Design the gate that closes a 140 mm bore at 16 bar in water, oil and steam. Take the bore's centre as datum, x along the pipe and z up. It closes on two rings, 140 mm inside and 153.9 mm outside, whose faces cross the axis at x = ±19 and lean 4° outward going up. Two ribs, 10 mm wide with tips at y = ±71, guide it over 155 mm of lift; the chamber walls are at y = ±81 and its floor at z = -86. The stem ends at z = 77 in a round head 32 mm across and 9 mm thick, under a neck 18 mm across its flats and 12 mm long. It pushes and pulls with 28 kN, must be kept from turning, and must not be bent when pressure shifts the gate along the pipe. Yearly need: 3,000.

Lost-wax casting forms the T-slot and ears in one piece. The steel is 420, hardened and tempered to 28 HRC for its sliding faces, which are ground and lapped.

The disc is 155 mm across, just over the rings. Both faces are dished to a 14 mm web, which leaves raised lands to lap. As a plate held at 147 mm, the web sees 1.24 × 1.6 × 73.5² / 14² = 55 MPa.

The T-slot is 37 x 10 mm with a 20 mm neck and runs through along the pipe, so the gate can shift on the stem while the neck's flats cannot turn. Its corners are rounded by 2.5 mm, as 28 kN of pull bends the 10 mm lips there. The ears span 156 mm. Their milled grooves are 13 mm wide and 86 mm long, flared at both mouths so that they find the ribs.

The model, in OpenSCAD:

```openscad
// Wedge.

$fn = 96;
FN_LARGE = 288;  // of the disc and its dishes

BLEND = 4;
LEAN = 4;  // of each face
SEAT_X = 19;
WEDGE_D = 155;
DISH_D = 110;
WEDGE_WEB = 14;
WEDGE_TOP = 97;
HOOKS_W = 70;
HOOKS_T = 40;
HOOKS_R = 14;
// grooves, and the ears that they run through
GUIDE_W = 13;
GUIDE_Y = 69.5;
GUIDE_SPAN = 156;
GUIDE_T = 28;
GUIDE_Z = [-26, 60];
// at both mouths of a groove
GUIDE_FLARE = 2.5;
GUIDE_LEAD = 8;
// open along the pipe, so that the wedge floats onto its ribs and seats
SLOT_FLOOR = 77;
SLOT_W = 37;
SLOT_H = 10;
SLOT_NECK = 20;
SLOT_R = 2.5;

DISH_TAPER = 20;
DISH_R = 2 * BLEND;  // around the floor of a dish
ROOT_R = BLEND - 1;  // where the hooks and ears leave the rim


function slope(angle) = tan(angle);

// Extrudes a (y, z) profile along the pipe, centred on the wedge.
module along_pipe(t) {
    rotate([90, 0, 90])
        linear_extrude(t, center = true)
            children();
}

// A rounded rectangle that stands on the x axis.
module rounded_foot(w, h, r) {
    translate([-w / 2 + r, r])
        offset(r = r)
            square([w - 2 * r, h - 2 * r]);
}

// The fillet between the rim and a flat; c is the fillet's centre, p a point within the flat's body.
module root_fillet(c, p) {
    difference() {
        polygon([c, p, c * 0.87]);
        translate(c) circle(ROOT_R);
    }
}

// The disc between its two leaning sealing faces.
module disc() {
    z = WEDGE_D / 2 + 1;
    low = SEAT_X - z * slope(LEAN);
    high = SEAT_X + z * slope(LEAN);
    intersection() {
        along_pipe(4 * SEAT_X) circle(d = WEDGE_D, $fn = FN_LARGE);
        rotate([90, 0, 0])
            linear_extrude(WEDGE_D + 2, center = true)
                polygon([[-low, -z], [low, -z], [high, z], [-high, z]]);
    }
}

module ears() {
    z = GUIDE_Z[1] + ROOT_R;
    y = sqrt(pow(WEDGE_D / 2 + ROOT_R, 2) - z * z);
    along_pipe(GUIDE_T) {
        translate([0, GUIDE_Z[0]])
            rounded_foot(GUIDE_SPAN, GUIDE_Z[1] - GUIDE_Z[0], BLEND);
        for (m = [0, 1])
            mirror([m, 0]) root_fillet([y, z], [y, GUIDE_Z[1] - 5]);
    }
}

module hooks() {
    y = HOOKS_W / 2 + ROOT_R;
    z = sqrt(pow(WEDGE_D / 2 + ROOT_R, 2) - y * y);
    along_pipe(HOOKS_T) {
        rounded_foot(HOOKS_W, WEDGE_TOP, HOOKS_R);
        for (m = [0, 1])
            mirror([m, 0]) root_fillet([y, z], [HOOKS_W / 2 - 5, z]);
    }
}

module t_slot() {
    along_pipe(4 * SEAT_X)
        translate([0, SLOT_FLOOR]) {
            rounded_foot(SLOT_W, SLOT_H, SLOT_R);
            translate([-SLOT_NECK / 2, 0]) square([SLOT_NECK, WEDGE_TOP]);
        }
}

// The hollow on the +x side, with a rounded floor edge.
module dish() {
    depth = 2 * SEAT_X;
    r = DISH_D / 2;
    c = [r - DISH_R / tan((90 + DISH_TAPER) / 2), DISH_R];
    steps = 20;
    translate([WEDGE_WEB / 2, 0, 0])
        rotate([0, 90, 0])
            rotate_extrude($fn = FN_LARGE)
                polygon(concat(
                    [[0, 0]],
                    [for (i = [0 : steps])
                        let (a = -90 + (90 - DISH_TAPER) * i / steps)
                        c + DISH_R * [cos(a), sin(a)]],
                    [[r + depth * slope(DISH_TAPER), depth], [0, depth]]
                ));
}

// The wedge as cast, with its ears and T-slot.
module wedge_blank() {
    difference() {
        union() {
            disc();
            ears();
            hooks();
        }
        t_slot();
        for (angle = [0, 180])
            rotate([0, 0, angle]) dish();
    }
}

// One flank of a guide groove as (x, z), flared at both mouths.
function guide_flank() =
    let (low = GUIDE_Z[0], high = GUIDE_Z[1], x = GUIDE_W / 2)
    [
        [x + GUIDE_FLARE, low - 2 * GUIDE_LEAD],
        [x + GUIDE_FLARE, low],
        [x, low + GUIDE_LEAD],
        [x, high - GUIDE_LEAD],
        [x + 2 * GUIDE_FLARE, high + GUIDE_LEAD]
    ];

module guide_groove() {
    flank = guide_flank();
    translate([0, -GUIDE_Y, 0])
        rotate([90, 0, 0])
            linear_extrude(WEDGE_D / 2)
                polygon(concat(
                    flank,
                    [for (i = [len(flank) - 1 : -1 : 0]) [-flank[i][0], flank[i][1]]]
                ));
}

difference() {
    wedge_blank();
    for (angle = [0, 180])
        rotate([0, 0, angle]) guide_groove();
}
```
